One sheet of a servo motor's stator core. The stack is 199.5 mm long; 3,000 motors a year.

- Rotor: 74 mm across, eight magnet poles, up to 3,500 rpm; about 0.87 T at the stator's bore
- Housing: 125.2 mm bore; the stack is bonded into it
- Winding: 12 coils in 24 equal slots, 44 enamelled wires of 1.0 mm in each, drawn in from the bore through the slots' mouths
- Each slot also takes a 0.5 mm liner and a closing wedge
- The stack is welded along its outside before winding
- No fan: iron loss must stay low at top speed

Eight poles at 3,500 rpm take the field through 233 cycles a second. Eddy loss grows with the square of thickness, so I take 0.35 mm M270-35A; 0.5 mm would double that share. At 570 sheets a motor, 1.7 million a year, stamping is the only sensible process.

The outside is 125 mm, with 0.2 of play for adhesive. The bore is 76 mm, for a 1.0 mm air gap.

The teeth are parallel, 5.6 mm wide, so the flux density stays even along them: 0.87 T over a 9.95 mm slot pitch gives 0.87 × 9.95 / 5.6 = 1.5 T. The slots widen outward from 4.7 to 8.4 mm. Each has about 92 mm² for 34.6 mm² of copper, its liner and wedge. The yoke behind them is 9 mm.

The mouths are 2.4 mm: wide enough for the wires, narrow enough to limit ripple. Six grooves of 1.5 mm radius sink the weld seams below the outside. They lie behind teeth, where the yoke can best spare the steel.

The part in CadQuery (millimetres):

```python
"""Stator lamination."""

import math
import cadquery as cq

SHEET_T = 0.35
STATOR_OD, STATOR_BORE, SLOTS, TOOTH_W = 125, 76, 24, 5.6
SLOT_IN, SLOT_OUT, SLOT_MOUTH, SLOT_R = 39.3, 53.5, 2.4, 1.5
SEAMS, SEAM_R = 6, 1.5  # grooves for the stack's weld seams

SLOT_LEAN = 180 / SLOTS  # of a slot's flank, since the teeth are parallel


def slot_half(x):
    """Half a slot's width at the distance x from the axis."""
    angle = math.radians(SLOT_LEAN)
    return x * math.tan(angle) - TOOTH_W / 2 / math.cos(angle)


def slot_outline():
    """Corners of one slot with its mouth, which runs out into the bore."""
    mouth, inside = SLOT_MOUTH / 2, STATOR_BORE / 2 - 1
    return [
        (inside, -mouth),
        (SLOT_IN, -mouth),
        (SLOT_IN, -slot_half(SLOT_IN)),
        (SLOT_OUT, -slot_half(SLOT_OUT)),
        (SLOT_OUT, slot_half(SLOT_OUT)),
        (SLOT_IN, slot_half(SLOT_IN)),
        (SLOT_IN, mouth),
        (inside, mouth),
    ]


slot = (
    cq.Workplane("XY")
    .polyline(slot_outline())
    .close()
    .extrude(SHEET_T)
    .edges("|Z")
    .edges(">X")
    .fillet(SLOT_R)
)

lamination = (
    cq.Workplane("XY")
    .circle(STATOR_OD / 2)
    .circle(STATOR_BORE / 2)
    .extrude(SHEET_T)
    .polarArray(0, SLOT_LEAN, 360, SLOTS)
    .cutEach(lambda loc: slot.val().moved(loc))
    .polarArray(STATOR_OD / 2, 0, 360, SEAMS)
    .circle(SEAM_R)
    .cutThruAll()
)

result = lamination
```
